This body bolts a servo motor to its machine and holds stator and front bearing. Datum: mounting face, z forward, y up.

Machine: 73.025 +0/-0.05 mm register, 2 deep; four M5 on a 69.6 square, heads reached from behind; stay inside 90 square.
Bearing: 47 x 14, rear face at z -19.5, fitted from the front with a 47 x 1.75 bevelled ring (15°). The 42 mm rotor enters with it.
Stator: 77.1 diameter, 58 long, front at -34, fitted from the rear. Ahead of it an insulator measures 72.6 across for 1.5, then 69.4 up to 10.5; its 6.2 wide finger at 300° reaches radius 36 and 20 ahead.
Rear housing: joint at -111, spigot 76.96 x 4.5, M3 screws at (±38.1, ±21.3), 3 mm dowel at (17.5, 38.7).

Bearing load 634 N across, 180 N rearward; torque 11.3 N m; 130 °C. 12,000 a year.

Flange, bearing seat and stator bore must share one axis, so they are one casting. Screws and dowel need metal outside the 77 mm bore. Four 49 mm wide flats provide it, with an 83.6 mm barrel between them. The wall is 3.3 mm at the barrel and over 9 mm at the flats' corners. Gravity die casting in A356 feeds such corners better than a pressure die; the fits are then turned.

The 77 mm bore shrinks onto the 77.1 mm stator. A 100 K rise loosens that by about 0.085 mm, so it stays just tight. The 43.2 mm shoulder passes the rotor and leaves 1.9 mm all round to stop the bearing. The seat has 0.02 mm for retaining compound, and its groove has a 15° flank for the ring.

Pockets behind the 8.8 mm flange admit the bolt heads. Their floors leave only about 1.8 mm over the insulator's room. A 7 mm keyway takes the finger, and ribs brace the bearing hub.

The part in build123d (millimetres):

```python
"""Housing."""

from math import radians, sqrt, tan
from build123d import *

FRAME = 84
HALF = FRAME / 2
FLAT = 24.5  # half the width of a flat
BARREL_R = 41.8
EDGE_R, ROOT_R = 1.5, 1
DRAFT = 1.5
LEAD_IN = 0.5
HOUSING_L = 111
FLANGE_T, FLANGE_R, EDGE_BREAK = 8.8, 3.5, 0.3
PILOT_D, PILOT_H = 73, 2  # NEMA 34 pilot, 73.025 +0/-0.05
BOLT_SQUARE, BOLT_D = 69.6, 5.6  # NEMA 34 holes, 5.54 +0.3 on a 98.43 circle
POCKET_END, POCKET_R, RAMP_R = 30, 5, 4
STATOR_D = 77
STACK_FRONT = -34
ROOM_R, FRONT_WALL = 34.2, 4.5  # cored room in front of the stator
ROOM_BORE_R, ROOM_BORE_L, RECESS_R, RECESS_L = 35, 11, 36.6, 1.9  # bored for the front insulator
CLOCK_ANGLE, CLOCK_WAY_W = 300, 7  # the one keyway that lets the stator go home
HUB_R, HUB_END, SHOULDER_D = 28, -22.5, 43.2
RIB_T, RIB_END = 3, -19
FRONT_OD = 47
FRONT_W = 14
FRONT_Z, BOND_GAP = -19.5, 0.02  # rear face of the front bearing, and room for retaining compound in its seat
BORE_RING_T = 1.75
BEVEL = 15
BORE_GROOVE_D, BORE_GROOVE_W = 50.4, 1.6  # at its root
BEVEL_Z, BEVEL_DROP = FRONT_Z + FRONT_W + BORE_RING_T, (BORE_GROOVE_D - FRONT_OD) / 2 * tan(radians(BEVEL))
BORE_GROOVE_Z = BEVEL_Z - BEVEL_DROP - BORE_GROOVE_W  # the rear flank, which the ring stays clear of
TIE_X, TIE_Y = 38.1, 21.3
TIE_HOLES = [(sx * TIE_X, sy * TIE_Y) for sx, sy in ((1, 1), (-1, 1), (-1, -1), (1, -1))]
M3 = 3
M3_CORE = 2.5
TIE_THREAD, TIE_DRILL = 8, 10
DOWEL_AT = (17.5, 38.7)
DOWEL_D = 3
DOWEL_IN = 5
RELIEF_W, RELIEF_DEPTH = 2, 0.25


def shell_outline(side=FLAT, top=FLAT, barrel=True):
    """Section of the shell: four flats, with the barrel or a round root between them."""
    lean = tan(radians(DRAFT))
    root = sqrt(BARREL_R**2 - FLAT**2)
    with BuildSketch() as outline:
        Rectangle(FRAME, 2 * side)
        for half, up in ((top, 1), (FLAT, -1)):
            wide, narrow = half + lean * root, half - lean * (HALF - root)
            Polygon((-up * wide, 0), (up * wide, 0), (up * narrow, up * HALF), (-up * narrow, up * HALF), align=None)
        if barrel:
            Circle(BARREL_R)
        on_flat = lambda v: max(abs(v.X), abs(v.Y)) > HALF - 0.01
        roots = outline.vertices().filter_by(lambda v: not on_flat(v))
        corners = outline.vertices().filter_by(lambda v: on_flat(v) and (top == FLAT or v.Y < HALF - 0.01))
        fillet(roots, ROOT_R if barrel else POCKET_R)
        fillet(corners, EDGE_R)
    return outline.sketch


def drilled(points, z, way, d, depth, top_d=0, top_depth=0, point=True):
    """Blind holes from the plane at z, along +z or -z: the drill and its point, and a tapped or reamed length at the top."""
    tip = depth + point * d / 2 / tan(radians(59))
    top = [(d / 2, top_depth), (top_d / 2, top_depth), (top_d / 2, 0)] if top_d else [(d / 2, 0)]
    hole = turned([(r, way * along) for r, along in [(0, 0), (0, tip), (d / 2, depth), *top]])
    return [Pos(x, y, z) * hole for x, y in points]


def housing_skin():
    """The housing's outside as one solid."""
    with BuildPart() as skin:
        extrude(shell_outline(barrel=False), amount=-HOUSING_L)
        with BuildSketch(Plane.XZ) as barrel:
            Polygon((0, -HOUSING_L), (BARREL_R, -HOUSING_L), (BARREL_R, -POCKET_END - 1.5), (BARREL_R - 8, -POCKET_END + 2), (0, -POCKET_END + 2), align=None)
            fillet(barrel.vertices().group_by(Axis.X)[-1].sort_by(Axis.Y)[-1], RAMP_R)
        revolve(axis=Axis.Z)
        in_relief = lambda p: FLAT - 1 < min(abs(p.X), abs(p.Y)) and max(abs(p.X), abs(p.Y)) < HALF - 3
        fillet(skin.edges().filter_by(lambda e: in_relief(e @ 0.5) and -HOUSING_L < (e @ 0.5).Z < -POCKET_END - 10), ROOT_R)
        with BuildPart() as flange:
            with BuildSketch():
                RectangleRounded(FRAME, FRAME, FLANGE_R)
            extrude(amount=-2 * FLANGE_T)
            rim, middle = (FLANGE_T + (BOLT_SQUARE / 2 - y) * tan(radians(1)) for y in (HALF, 0))
            with BuildSketch(Plane.YZ):
                Polygon((-HALF, 0), (-HALF, -rim), (0, -middle), (HALF, -rim), (HALF, 0), align=None)
            extrude(amount=HALF, both=True, mode=Mode.INTERSECT)
            fillet(flange.edges().filter_by(lambda e: (e @ 0.5).Z < 1 - FLANGE_T and abs((e @ 0.5).Y) > 1), 0.8)
        behind_flange = lambda p: abs(p.Z + FLANGE_T) < 0.3 and min(abs(p.X), abs(p.Y)) < FLAT + 2 and max(abs(p.X), abs(p.Y)) < HALF - 3
        fillet(skin.edges().filter_by(lambda e: behind_flange(e @ 0.5)), 1.2)
    return skin.part


def turned(points, axis=Axis.Z):
    """A solid of revolution from its half section: (radius, z) about Z, or (x, radius) about X."""
    with BuildPart() as solid:
        with BuildSketch(Plane.XZ):
            Polygon(*points, align=None)
        revolve(axis=axis)
    return solid.part


def front_room():
    """The cored room in front of the stator: round, with one keyway, about the ribbed bearing hub."""
    with BuildPart() as room:
        for z in (STACK_FRONT, -FRONT_WALL):
            inset = (z - STACK_FRONT) * tan(radians(DRAFT))
            with BuildSketch(Plane.XY.offset(z).rotated((0, 0, CLOCK_ANGLE))) as section:
                Rectangle(HALF, CLOCK_WAY_W - 2 * inset, align=(Align.MIN, Align.CENTER))
                Circle(RECESS_R - inset, mode=Mode.INTERSECT)
                Circle(ROOM_R - inset)
                fillet(section.vertices().filter_by(lambda v: v.X > 0 and abs(v.Y) > 1), ROOT_R)
        loft(ruled=True)
        with BuildSketch(Plane.XY.offset(HUB_END)):
            Circle(HUB_R)
        extrude(amount=-HUB_END, taper=-DRAFT, mode=Mode.SUBTRACT)
        for angle in (0, 90):
            with BuildSketch(Plane.XY.offset(RIB_END)):
                Rectangle(FRAME, RIB_T, rotation=angle)
            extrude(amount=-RIB_END, taper=-DRAFT, mode=Mode.SUBTRACT)
        fillet(room.edges().group_by(Axis.Z)[-1], ROOT_R)
    return room.part


def stator_steps():
    """(radius, z) of the bored steps that take the front insulator, up to the stack's ledge."""
    end, recess = STACK_FRONT + ROOM_BORE_L, STACK_FRONT + RECESS_L
    return [(ROOM_BORE_R, end), (ROOM_BORE_R, recess), (RECESS_R, recess), (RECESS_R, STACK_FRONT)]


seat, bore, groove, steps = (FRONT_OD + BOND_GAP) / 2, STATOR_D / 2, BORE_GROOVE_D / 2, stator_steps()
with BuildPart() as housing:
    add(housing_skin())
    chamfer(housing.edges().group_by(Axis.Z)[-1], EDGE_BREAK)
    add(turned([(0, 0), (PILOT_D / 2, 0), (PILOT_D / 2, PILOT_H - EDGE_BREAK), (PILOT_D / 2 - EDGE_BREAK, PILOT_H), (0, PILOT_H)]))
    add(front_room(), mode=Mode.SUBTRACT)
    # Bearing seat with its bevelled ring groove, the way for the rotor, and the stator bore
    add(turned([(0, PILOT_H), (seat + LEAD_IN, PILOT_H), (seat, PILOT_H - LEAD_IN), (seat, BEVEL_Z), (groove, BEVEL_Z - BEVEL_DROP),
                (groove, BORE_GROOVE_Z), (seat, BORE_GROOVE_Z), (seat, FRONT_Z), (SHOULDER_D / 2, FRONT_Z), (SHOULDER_D / 2, steps[0][1]),
                *steps, (bore + RELIEF_DEPTH, STACK_FRONT), (bore + RELIEF_DEPTH, STACK_FRONT - RELIEF_W),
                (bore, STACK_FRONT - RELIEF_W), (bore, 1 - HOUSING_L), (bore + LEAD_IN, -HOUSING_L), (0, -HOUSING_L)]), mode=Mode.SUBTRACT)
    with Locations(Plane.XY), GridLocations(BOLT_SQUARE, BOLT_SQUARE, 2, 2):
        CounterSinkHole(BOLT_D / 2, BOLT_D / 2 + EDGE_BREAK, FLANGE_T + 1, counter_sink_angle=90)
    add(drilled(TIE_HOLES, -HOUSING_L, 1, M3_CORE, TIE_DRILL, M3, TIE_THREAD), mode=Mode.SUBTRACT)
    add(drilled([DOWEL_AT], -HOUSING_L, 1, DOWEL_D - 0.2, DOWEL_IN + 1, DOWEL_D - 0.02, DOWEL_IN), mode=Mode.SUBTRACT)

result = housing.part
```
